On the two sides of a welding robot's carriage that run along its track, spatter and grinding dust must be kept off the guide rails below, so 120 covers are needed a year. The carriage deck is 20 mm thick and 578 mm long; measured from its rear edge, each side face has M6 threads at 18, 286 and 553 mm, halfway up its thickness, and a rear hood ends 12 mm behind that edge. The rails' tops lie 58 mm and the beams' tops 101 mm below the deck's top, the highest parts of the floor structure under the covers, its jack screws' heads, lie at 226 mm, and people brush past the cover.

A flat sheet is enough here: it hangs from the deck's side face and carries only its own 1.3 kg. I cut it from 2 mm S235, 590 mm long, so that it starts level with the hood's outer face and ends with the deck.

Its depth is 135 mm from the deck's top. That hides the whole rail and overlaps the beam by 34 mm, so spatter that falls from above has no straight way in, and leaves 91 mm to the floor structure. Three 6.6 mm holes sit 10 mm below the upper edge. With no bend and no handed feature, the same piece fits both sides. The corners have a 3 mm radius, and the outline's edges are broken 0.3 mm on both faces because people touch them; the holes' edges lie under the screw heads.

The model, in CadQuery:

```python
"""Deck skirt. x runs forward along the deck, whose rear edge is at x = -448; y runs up from the deck's underside, so the deck's top is at y = 20."""

import cadquery as cq

M6_CLEAR = 6.6
EDGE_BREAK = 0.3  # of cut edges that a hand meets

DECK_T = 20
DECK_X = (-448, 130)
STRIKER_T = 10  # backs the hood where a buffer meets it
HOOD_T = 2
SKIRT_DEPTH = 135
SKIRT_SPOTS = [(x, DECK_T / 2) for x in (-430, -162, 105)]
HOOD_BEND = DECK_X[0] - STRIKER_T + HOOD_T
SKIRT_X = (HOOD_BEND - 2 * HOOD_T, DECK_X[1])

result = (
    cq.Workplane("XY", origin=(SKIRT_X[0], DECK_T - SKIRT_DEPTH, 0))
    .box(SKIRT_X[1] - SKIRT_X[0], SKIRT_DEPTH, HOOD_T, centered=False)
    .edges("|Z").fillet(3)
    .faces("|Z").edges().chamfer(EDGE_BREAK)
    .faces(">Z").workplane(origin=(0, 0, 0))
    .pushPoints(SKIRT_SPOTS)
    .hole(M6_CLEAR)
)
```
